- Function: the hinge on which a loaded fork cradle tilts through 6° in its carriage.
- Datum: middle of the shaft, y along it.
- Carriage plates: 25 mm thick, centred at y = ±246.5, with reamed 45 mm holes. Each has an M8 thread in its middle plane that points at the axis.
- Cradle arms: 25 mm thick, centred at y = ±217.5, with lined bushes of 45.08 mm bore.
- The carriage runs between mast rails that leave 522 mm.
- Force: up to 60 kN on one arm. The shaft must neither turn in the plates nor creep sideways.
- Bushes are dry and need a smooth surface.
- 120 a year.

Each arm hangs close beside its plate, so the shaft is sheared over a short length and bent by a short lever, though the bending runs on from arm to arm. Between the middles of arm and plate, 60 kN x 29 mm gives 1.74 kN m. At 45 mm diameter that is about 195 MPa, roughly half of C45's yield.

I start from bright C45 bar, turn the ends and grooves, and grind the whole length centreless to 44.95 mm. That gives the dry bushes a smooth running face with 0.13 mm of play.

The length is 518 mm. Both ends finish flush with the carriage plates and leave 2 mm to each rail.

A groove 9 mm wide and 41 mm in diameter lies in the middle of each plate. An M8 set screw enters it and locks the shaft. Bending has died away there, so the smaller diameter costs no strength. Chamfered ends lead the shaft through the bushes.

The part in FreeCAD (millimetres):

```python
"""Pivot shaft, drawn upright: z here is the brief's y. A set screw in each groove locks it to the carriage plates."""

import FreeCAD as App
import Part
from FreeCAD import Vector

PLATE_T = 25
PLATE_Y = 246.5
PIVOT_D = 45
PIVOT_GROOVE = (41, 9)


def both_sides(half):
    """The corners of an outline that is symmetric about v = 0."""
    return [*half, *[(u, -v) for u, v in half[::-1]]]


def turned(*profile):
    """Revolves the corners (diameter, z) about the z axis."""
    points = [Vector(d / 2, 0, z) for d, z in profile]
    face = Part.Face(Part.makePolygon(points + points[:1]))
    return face.revolve(Vector(0, 0, 0), Vector(0, 0, 1), 360)


d, half, (groove, wide) = PIVOT_D - 0.05, PLATE_Y + PLATE_T / 2, PIVOT_GROOVE
shaft = turned(*both_sides([
    (0, half),
    (d - 2, half),
    (d, half - 1),
    (d, PLATE_Y + wide / 2),
    (groove, PLATE_Y + wide / 2),
    (groove, PLATE_Y - wide / 2),
    (d, PLATE_Y - wide / 2),
]))

result = shaft
Part.show(result)
```
